A reclining backrest on a gym machine needs an anchor for its gas spring and a stop at each end of its travel. One piece on the rear post does all three.

Datum: the backrest's pivot axis; y forward, z up.
- Post: leans 11° forward going up; its rear face is 25 mm behind the pivot, square to the post.
- Gas spring: lower eye at y = -108, z = -26, on a 6 mm shoulder pin that leaves 9 mm for this piece; 180 N.
- An 8 mm steel sector swings with the backrest, outside 132 mm radius.
- Upright, a hook on the sector arrives with its end face on a radial line 41° below horizontal to the rear, from radius 112 to 132.
- Fully reclined, the sector's straight edge, falling 21° to the rear, passes 16 mm above the spring eye.
- Reclined stop: about 3,500 N.
- 150 a year.

All three jobs lie in one plane, so a single flat plate can do them. I cut it by laser from 8 mm S235, which fits the 9 mm on the pin, and drill the eye hole to 6.2 mm for a 6 mm shoulder.

The rear end is a 16 mm radius about that hole. The sector's straight edge lands on it when the backrest is right back. The round end reaches 127 mm from the pivot, so the sector's 132 mm inner edge passes it with 5 mm to spare.

Below it a step is cut along the 41° line, from radius 107 to 128. The hook meets this face when the backrest is upright.

The plate widens toward the post and has a 58 mm long welded root. The reclined stop's 3,500 N acts about 52 mm from the root's middle, which gives roughly 41 MPa.

The model, in CadQuery:

```python
"""Gas lug. Its round end stops the backrest reclined, its step upright.

Drawn flat, with the pivot axis at the origin: x is forward (the brief's y), y is up (its z).
"""

from math import atan2, cos, degrees, hypot, radians, sin
import cadquery as cq

POST_LEAN = 11
POST_D = 50
SECTOR_T = 8
SECTOR_IN = 132
SECTOR_HOOK = 112
LUG_R = 16
LUG_STOP = 221
GAS_LOW = (-108, -26)


def polar(r, angle):
    return r * cos(radians(angle)), r * sin(radians(angle))


def turn(point, angle):
    return polar(hypot(*point), degrees(atan2(point[1], point[0])) + angle)


def outline(t, *points):
    """A polygon plate on z = 0; a third number rounds that corner."""
    body = cq.Workplane("XY").polyline([p[:2] for p in points]).close().extrude(t)
    for x, y, r in [p for p in points if len(p) > 2]:
        corner = cq.selectors.NearestToPointSelector((x, y, t / 2))
        body = body.edges("|Z").edges(corner).fillet(r)
    return body


def on_post(across, along):
    return turn((across, along), -POST_LEAN)


lug = outline(
    SECTOR_T,
    on_post(-POST_D / 2, -40),
    GAS_LOW,
    polar(SECTOR_IN - 5, LUG_STOP - 24),
    (*polar(SECTOR_IN - 4, LUG_STOP), 2),
    (*polar(SECTOR_HOOK - 5, LUG_STOP), 3),
    on_post(-POST_D / 2, -98),
)
round_end = cq.Workplane("XY").center(*GAS_LOW).circle(LUG_R).extrude(SECTOR_T)

result = (
    lug.union(round_end)
    .faces(">Z")
    .workplane(origin=(*GAS_LOW, SECTOR_T))
    .hole(6.2)
)
```
